- Lower end cap of a water-cooled exhaust condenser that leans 25° from the vertical. Moist gas enters through it; all condensate must run back out the same way.
- Two tubes stand on its upper face, on one axis: a shell, 32 mm outside and 29 mm inside, and a core, 25 mm outside and 23 mm inside. Cooling water at up to 1 bar fills the space between them; gas flows in the core.
- From below comes the neck, a tube of 10 mm with a 7 mm bore, parallel to that axis. Its place on the underside is free.
- All three joints must be permanent, tight and easy to align.
- Steam at 121 °C.
- Yearly quantity: 300.

Condensate collects at the lowest point of the leaning core, so that is where the neck belongs. I set it 7 mm off the axis, toward the low side. The edge of its 7 mm bore then lies 10.5 mm out, only 1 mm short of the core's wall.

The cap is 316, like the tubes, and is TIG-welded to them. A 3 mm disc, 32 mm across, continues the shell's outside. On it stands a ring 2 mm high, 28.9 mm outside and 25.1 mm inside. The shell slips over it and the core drops into it, so both are centred before welding.

Below, a 15 mm boss, 7 mm deep, has a socket of 10.1 x 5 mm for the neck. Its wall of 2.45 mm gives the weld something to melt into. A small lug sits on the other side.

The cap is turned; boss and lug, being off centre, are milled.

CAD program (OpenSCAD, mm):

```openscad
// Condenser bottom. The neck enters at the low side, so that all condensate runs back.

$fn = 96;

NECK_D = 10;
NECK_WALL = 1.5;
NECK_OFFSET = 7;
NECK_SOCKET = 5;
SHELL_D = 32;
SHELL_WALL = 1.5;
CAP_T = 3;
CAP_STEP = 2;
BOSS_D = 15;
BOSS_H = 7;
CORE_D = 25;

SHELL_BORE = SHELL_D - 2 * SHELL_WALL;
LUG_X = -10;
LUG_D = 8;
LUG_H = 3;
CHAMFER = 0.5;
eps = 0.01;

// A round step from z0 up to z1.
module barrel(d, z0, z1) {
    translate([0, 0, z0])
        cylinder(d = d, h = z1 - z0);
}

// The cap's disc, its low and high edges chamfered.
module plate() {
    r = SHELL_D / 2;
    rotate_extrude()
        polygon([
            [0, 0],
            [r - CHAMFER, 0],
            [r, CHAMFER],
            [r, CAP_T - CHAMFER],
            [r - CHAMFER, CAP_T],
            [0, CAP_T]
        ]);
}

// The step that centres the shell outside and the core inside.
module rim() {
    difference() {
        barrel(SHELL_BORE - 0.1, CAP_T - eps, CAP_T + CAP_STEP);
        barrel(CORE_D + 0.1, CAP_T - 2 * eps, CAP_T + CAP_STEP + eps);
    }
}

difference() {
    union() {
        plate();
        rim();
        translate([LUG_X, 0, 0])
            barrel(LUG_D, -LUG_H, eps);
        translate([NECK_OFFSET, 0, 0])
            barrel(BOSS_D, -BOSS_H, eps);
    }
    translate([NECK_OFFSET, 0, 0]) {
        barrel(NECK_D - 2 * NECK_WALL, -BOSS_H - eps, CAP_T + eps);
        barrel(NECK_D + 0.1, -BOSS_H - eps, NECK_SOCKET - BOSS_H);
    }
}
```
